- Brings the pulse current through the floor of a potted coil: 2,500 A peak, 80 A rms, at 1,000 V.
- Datum: the floor's top face, on the terminal's axis. The floor is 15 mm thick, with a 16.3 mm hole.
- Above: the coil's flat lead, 8 x 1.5 mm, comes in level at height 7.5, ends 6 mm past the axis and is soldered on.
- Below: a 3 mm copper bar, held by an M8 x 20 bolt with 3.6 mm of washers, tightened to 12 N m.
- Resin is cast round everything above the floor; it must not run out or into the thread.
- Room above the floor: 11 mm round the axis.
- 40 a year.

Current, solder and a bolted joint all point to copper, turned from bar. The upper part is 18 mm across and 7.5 mm high, so the coil's lead lies flat on its end with about 15 x 8 mm of lap. The lower part is 16 mm across, so the terminal stands on its shoulder, which also covers the hole. The shoulder laps the floor by only 0.85 mm and would let liquid resin seep past, so epoxy paste round the stub seals the hole before the pour; it is kept off the stub's end, where the bar makes contact.

The stub is 18 mm long and ends 3 mm below the floor, so the bar clamps on copper and not on the floor.

The M8 thread is 18 mm deep for 13.4 mm of bolt, and 5 mm of copper closes it at the top. The resin grips the 18 mm barrel against the bolt's torque: 12,000 / (π x 18 x 7.5 x 9) = 3 MPa of shear, which epoxy bonds bear.

The model, in FreeCAD:

```python
"""Short terminal. Z = 0 is the stub's lower end, 18 mm below the floor's top face."""

import FreeCAD as App
import Part
from FreeCAD import Vector

CORE = {4: 3.3, 5: 4.2, 6: 5, 8: 6.8, 10: 8.5}  # tap drills
RUN_OUT = 2.5  # drilled beyond a blind thread
END_T = 15
COIL_H = 17
COILS = 3
DISC_T = 1
TUBE_PLAY = 0.5  # between two discs
TUBE_D = 6
TERMINAL_D = 18
TERMINAL_TAP = 18
STUB_D = 16
TERMINAL_STUB = END_T + 3
LAYER = TUBE_D + TUBE_PLAY
TIER = LAYER + COIL_H + 2 * DISC_T
COIL_LEVELS = [LAYER + DISC_T + i * TIER for i in range(COILS)]
SHORT_TERMINAL_L = TERMINAL_STUB + COIL_LEVELS[0]


def boss(d, low, high):
    return Part.makeCylinder(d / 2, high - low, Vector(0, 0, low))


def tap_blind(d, depth, run_out=RUN_OUT):
    thread = Part.makeCylinder(d / 2, depth)
    core = Part.makeCylinder(CORE[d] / 2, depth + run_out)
    return thread.fuse(core)


length = SHORT_TERMINAL_L

part = boss(STUB_D, 0, TERMINAL_STUB)
part = part.fuse(boss(TERMINAL_D, TERMINAL_STUB, length))
part = part.cut(tap_blind(8, TERMINAL_TAP))

result = part.removeSplitter()
Part.show(result)
```
